Four small propellers lift a 30 g toy quadcopter. This one turns clockwise seen from above; two of the four do. Heights are from the motor's front face, in mm.
- Shaft: plain, 0.8 diameter, ends at 4.5. The motor's bush stands up to 0.5.
- Motor housing: top at 1.2, with a hole of 4.0 round the shaft.
- Drive: about 0.5 mN m at 35,000 rpm.
- Thrust: at least 0.11 N at that speed.
- Below the blades, other parts reach up to 2.5. A guard's rim starts 24.9 from the axis.
- The hub must not slip or fly off, yet comes off by hand.
- It will hit walls, furniture and fingers.
- The user must be able to tell it by touch from the anticlockwise kind.
- Needed: 400,000 a year.

Hits decide the material: PP bends where a stiffer plastic would snap, and it moulds cheaply. Two blades make 40 mm across, which leaves 4.9 mm to the guard's rim. At a thrust coefficient of 0.12 they give 0.12 x 1.2 x 583² x 0.04⁴ = 0.125 N.

The blades twist from 28 degrees at the root to 12 at the tip, since the tip moves faster, and are about 6 mm wide at 12 mm radius. Over most of their length they are 0.8 to 0.95 mm thick in the middle so that they fill, with a 0.2 mm trailing edge.

The bore is 0.75 ±0.03, so it grips the shaft by 0.02 to 0.08 without glue. The hub narrows to 2.7 mm where it dips into the housing's hole and stops 0.4 above the bush. A small pip under each blade marks the clockwise kind.

CAD program (FreeCAD, mm):

```python
"""Propeller CW. The origin lies on the shaft's axis, 5 above the motor's front face, and +z is up.
CAP_TOP, MOTOR_TOP, BLADE_Z, HUB_BOTTOM and HUB_TOP are heights above the ground on which the quadcopter stands; the motor's front face is at 22.8 there."""

import math
import FreeCAD as App
import Part
from FreeCAD import Vector

PIP_D = 1.2
PIP_H = 0.2
BLADE_PIP_R = 5
CAP_TOP = 24
SHAFT_E = 4.5
MOTOR_TOP = CAP_TOP - 1.2
BLADE = [(1, 1, 1.1, 28, 1.6), (2.5, 1.3, 1.5, 27, 0.95), (5, 1.9, 2.3, 23, 0.9), (8.5, 2.4, 3, 19, 0.9), (12, 2.6, 3.1, 16, 0.85),
         (15, 2.5, 2.8, 14, 0.85), (17.5, 2.1, 2.1, 13, 0.8), (19.2, 1.4, 1.3, 12, 0.7), (20, 0.5, 0.4, 12, 0.55)]
BLADE_Z, LEADING_EDGE, TRAILING_EDGE, CAMBER = 27.8, 0.3, 0.2, 0.06
HUB_D, HUB_STEM, HUB_BOTTOM, HUB_TOP, HUB_BORE = 3.2, 2.7, 23.7, 30.2, 0.75  # the bore is pressed on the plain 0.8 shaft


def post(at, d, zs, taper):
    """A round post of diameter d at zs[0] that narrows by taper degrees toward zs[1]."""
    high = abs(zs[1] - zs[0])
    return Part.makeCone(d / 2, d / 2 - high * math.tan(math.radians(taper)), high, Vector(*at, zs[0]), Vector(0, 0, zs[1] - zs[0]))


def camber_line(row, hand, y):
    """Height of a blade's middle surface at y across it; hand 1 turns anticlockwise."""
    _, ahead, behind, angle, _ = row
    along = hand * y
    return along * math.tan(math.radians(angle)) + 4 * CAMBER * (ahead - along) * (along + behind) / (ahead + behind)


hand = -1

sections = []
for row in BLADE:
    radius, ahead, behind, _, thick = row
    ys = [hand * along for along in (-behind, (ahead - behind) / 2, ahead)]
    top, bottom = ([Vector(radius, y, camber_line(row, hand, y) + side * t / 2) for y, t in zip(ys, (TRAILING_EDGE, thick, LEADING_EDGE))]
                   for side in (1, -1))
    nose = Vector(radius, hand * (ahead + 0.1), camber_line(row, hand, ys[2]))
    sections.append(Part.Wire([
        Part.Arc(*top).toShape(),
        Part.Arc(top[2], nose, bottom[2]).toShape(),
        Part.Arc(*bottom[::-1]).toShape(),
        Part.LineSegment(bottom[0], top[0]).toShape(),
    ]))
blade = Part.makeLoft(sections, True, False, False, 8)

row = next(row for row in BLADE if row[0] == BLADE_PIP_R)
middle = camber_line(row, hand, 0)
blade = blade.fuse(post((BLADE_PIP_R, 0), PIP_D, (middle + 0.05, middle - row[-1] / 2 - PIP_H), 15))

low, dome = HUB_BOTTOM - BLADE_Z, HUB_TOP - HUB_D / 2 - BLADE_Z
points = [(HUB_D / 2, dome + 0.3), (HUB_D / 2, -1.3), (HUB_STEM / 2 + 0.05, -1.8), (HUB_STEM / 2, low), (HUB_BORE / 2 + 0.2, low), (HUB_BORE / 2, low + 0.3),
          (HUB_BORE / 2, MOTOR_TOP + SHAFT_E - BLADE_Z), (0, MOTOR_TOP + SHAFT_E - BLADE_Z), (0, HUB_TOP - BLADE_Z)]
points = [Vector(x, 0, z) for x, z in points]

# the dome is level at the hub's axis
rise = points[-1].z - points[0].z
dome_r = ((HUB_D / 2) ** 2 + rise ** 2) / (2 * rise)
half = math.asin(HUB_D / 2 / dome_r) / 2
dome_middle = Vector(dome_r * math.sin(half), 0, points[-1].z - dome_r * (1 - math.cos(half)))
dome_arc = Part.Arc(points[-1], dome_middle, points[0]).toShape()

profile = Part.Face(Part.Wire(Part.makePolygon(points).Edges + [dome_arc]))
hub = profile.revolve(Vector(0, 0, 0), Vector(0, 0, 1), 360)

propeller = hub.multiFuse([blade, blade.rotated(Vector(0, 0, 0), Vector(0, 0, 1), 180)]).removeSplitter()

result = propeller
Part.show(result)
```
